- Carries a motor's magnet ring and a mower blade on one axis at 3,000 rpm.
- Datum: the motor housing's lower face, z downward.
- Bearings: 6204 from z −1 to 13; 6000 from −60 to −52, floating.
- Magnet ring: 51 mm bore, z −35 to −8, bonded; it runs inside a 63 mm stator bore.
- Blade hub: 20 mm bore, z 13 to 36.5, key 6 × 6 × 20.
- Fan and blade follow to z 41, then a disc spring that must stand at 1.9 mm. A washer and M6 screw close the stack with 2,400 N.
- Torque: 2.4 N m, 4 N m peak; the blade slips at 15 N m.
- 200 a year.

At 3,000 rpm, magnets and blade must share one axis with both bearings. The spindle is therefore one piece of C45, with the magnets' 51 mm seat turned on it and no separate hub. The seats are ground in one holding. At 200 a year I accept the extra chips to save a second fitted piece.

A 55 mm collar, 2 mm thick, stops the magnet ring. A 27 mm shoulder stops the 6204. The upper end is 15 mm, then 10 mm for the small bearing.

The lower end is 20 mm and stops at z 42.9. The washer seats on that face, so the spindle's length sets the spring's height, however hard the screw is pulled.

At the keyseat, counted as a 16.5 mm round, 15 N m makes 17 MPa. The spring's 2,400 N alone puts about 120 MPa on the M6 screw; tightening it onto the end face adds to that.

The part in CadQuery (millimetres):

```python
"""Spindle."""

import cadquery as cq

PLAY = 0.05  # a running or slip fit, taken off the shaft
K5 = 0.008
LEAD = 0.5  # lead-in chamfer
END_THREAD = 19
SKIN = 1.5
MOTOR_L = 60
STATOR_SEAT = 10
BLADE_STACK = 23
MAGNET_BORE = 51
MAGNET_OVER = 2
B6000 = (10, 26, 8)
B6204 = (20, 47, 14)
KEY_6 = (6, 20, 3.5)
SPINDLE_SEAT = 13
BLADE_T = 3
BLADE_HUB_L = 23.5
DISC_FITTED = 1.9


def keyseat(key, shaft, z):
    """The key's outline on the floor of its seat, on the +x side of a shaft."""
    return cq.Workplane("YZ", origin=(shaft / 2 - key[2], 0, z)).slot2D(key[1], key[0], 90)


MAGNET_Z = MAGNET_OVER - STATOR_SEAT  # the magnets' front face
FAN_Z = SPINDLE_SEAT + BLADE_HUB_L + SKIN  # the lower faces of fan and blade
BLADE_Z = FAN_Z + BLADE_T
SPINDLE_END_Z = BLADE_Z + DISC_FITTED  # the end washer seats here, which sets the disc spring
BLADE_KEY_Z = SPINDLE_SEAT + 1 + KEY_6[1] / 2

top, rotor, shaft = (B6000[0] + K5) / 2, (MAGNET_BORE - PLAY) / 2, (B6204[0] + K5) / 2
rear, shoulder = MAGNET_Z - BLADE_STACK - 2 * MAGNET_OVER, SPINDLE_SEAT - B6204[2]

spindle = (
    cq.Workplane("XZ")
    .polyline([
        (0, -MOTOR_L),
        (top - LEAD, -MOTOR_L),
        (top, -MOTOR_L + LEAD),
        (top, B6000[2] - MOTOR_L),
        (7.5, B6000[2] - MOTOR_L),
        (7.5, rear),
        (rotor - LEAD, rear),
        (rotor, rear + LEAD),
        (rotor, MAGNET_Z),
        (rotor + 2, MAGNET_Z),
        (rotor + 2, MAGNET_Z + 2 - LEAD),
        (rotor + 2 - LEAD, MAGNET_Z + 2),
        (13.5, MAGNET_Z + 2),
        (13.5, shoulder),
        (shaft, shoulder),
        (shaft, SPINDLE_END_Z - LEAD),
        (shaft - LEAD, SPINDLE_END_Z),
        (0, SPINDLE_END_Z),
    ])
    .close()
    .revolve(360, (0, 0, 0), (0, 1, 0))
    .faces(">Z")
    .workplane(origin=(0, 0, SPINDLE_END_Z))
    .hole(6, END_THREAD)  # M6
    .cut(keyseat(KEY_6, B6204[0], BLADE_KEY_Z).extrude(KEY_6[0]))
)

result = spindle
```
